This part closes the bottom of a toy's gearmotor after the motor and its lead are in. It is never opened again. Zero is the housing's outer bottom face, on the motor axis.

- The ABS housing is 1.4 mm thick there. Its opening is 28.6 x 10 mm with 1 mm corners, straight for 0.5 mm, then narrowing 0.5 mm a side to the inside.
- The motor's tail boss is 6.1 mm across and spans z = 8.6 to 10.1, where the can begins. A foam disc, 6 mm across and 3 mm thick, must press on it, squeezed to about 2.1 mm.
- Terminals hang at x = ±6.6, down to z = 7.1. Stay within 6.3 mm of the axis there.
- The lead's grommet sits in a 4 mm wide slot in the end wall, x = -15.1 to -13.7. The slot is open below z = 2.4 and must be shut. The grommet's inner flange starts at z = 1.6.

We need 50,000 a year.

Since the housing is ABS and stays shut, an ABS cap welded in by ultrasound needs no screws or clips. It is moulded between two plates that part at the land of its rim.

The plate is 1.4 mm thick and follows the opening: a 0.5 mm land, then a scarf that gives the weld a sloping face. A tab 3.9 mm wide and 2.4 mm high fills the slot under the grommet and traps it.

A round post rises to z = 9.8, 0.3 mm short of the can. Its pocket is 6.3 mm across, so the tail boss enters 1.2 mm with 0.1 mm of play all round and is steadied. The pocket's floor at z = 6.5 leaves 2.1 mm for the foam. The post is 8.5 mm across at its top, well clear of the terminals, and is hollow from below, which keeps its wall and floor near 1.1 mm.

The model, in CadQuery:

```python
"""Motor foot. Its tab shuts the lead's slot; its socket steadies the motor's tail and holds the pad that presses the motor home.
Here z = 0 lies 3.9 mm above the housing's outer bottom face, the zero of the brief."""

import math
import cadquery as cq

PLAY = 0.1  # all round the tail boss; the tab is this much narrower and thinner than its slot
DRAFT = 0.7
MOTOR_OUTLINE = [(15.5, 5.5), (12, 10.2), (9.6, 10.9), (8.6, 11.9)]  # one quarter of the housing's outline, at its upper edge, where it is widest
MOTOR_FOOT = -3.9
MOTOR_WALL = 1.4
MOTOR_HALF_X = MOTOR_OUTLINE[0][0]
LATCH_MARGIN = 0.3
FOOT_CAP, FOOT_LAND, FOOT_SCARF = (28.6, 10), 0.5, 0.5  # closes the shell once the lead is in
PAD_T = 3
PAD_SQUEEZE = 0.9
PAD_WALL = 1.1
LEAD_SLOT = (4, 2.4)
LEAD_Z = -0.3
RELIEF_X = MOTOR_WALL + 0.4 - MOTOR_HALF_X  # the inside of the shell at the lead
CAN_L = 25
CAN_TABS = 3
CAN_BOSS_D = 6.1
CAN_FRONT = 31.2
CAN_TAIL = CAN_FRONT - CAN_L
PAD_Z = CAN_TAIL - CAN_TABS / 2 + PAD_SQUEEZE - PAD_T


def lean(height):
    """How far a drafted wall leans over this height."""
    return height * math.tan(math.radians(DRAFT))


def rounded(length, width, radius):
    return cq.Sketch().rect(length, width).vertices().fillet(radius)


def foot_plug():
    """The plate of the foot cap, and its opening in the shell: a land, and a scarf for the ultrasonic weld."""
    plan = rounded(*FOOT_CAP, 1)
    scarf_height = MOTOR_WALL - FOOT_LAND
    scarf = (
        cq.Workplane("XY", origin=(0, 0, MOTOR_FOOT + FOOT_LAND))
        .placeSketch(plan)
        .extrude(scarf_height, taper=math.degrees(math.atan2(FOOT_SCARF, scarf_height)))
    )
    return cq.Workplane("XY", origin=(0, 0, MOTOR_FOOT)).placeSketch(plan).extrude(FOOT_LAND).union(scarf)


def cone(bottom_radius, top_radius, z0, z1):
    return cq.Workplane(obj=cq.Solid.makeCone(bottom_radius, top_radius, z1 - z0, cq.Vector(0, 0, z0)))


bore, top = CAN_BOSS_D / 2 + PLAY, CAN_TAIL - LATCH_MARGIN
tab = cq.Workplane("XY", origin=(RELIEF_X - (MOTOR_WALL - PLAY) / 2, 0, MOTOR_FOOT)).box(
    MOTOR_WALL - PLAY, LEAD_SLOT[0] - PLAY, LEAD_Z - LEAD_SLOT[1] / 2 - MOTOR_FOOT, centered=(True, True, False)
)
cap = (
    foot_plug()
    .union(tab)
    .union(cone(bore + PAD_WALL + lean(top - MOTOR_FOOT), bore + PAD_WALL, MOTOR_FOOT, top))
    .cut(cone(bore + lean(PAD_Z - MOTOR_FOOT), bore, MOTOR_FOOT, PAD_Z - PAD_WALL))
    .cut(cone(bore - lean(top - PAD_Z), bore, PAD_Z, top))
    .faces(">Z")
    .edges(cq.selectors.RadiusNthSelector(0))
    .chamfer(0.3)
)

result = cap
```
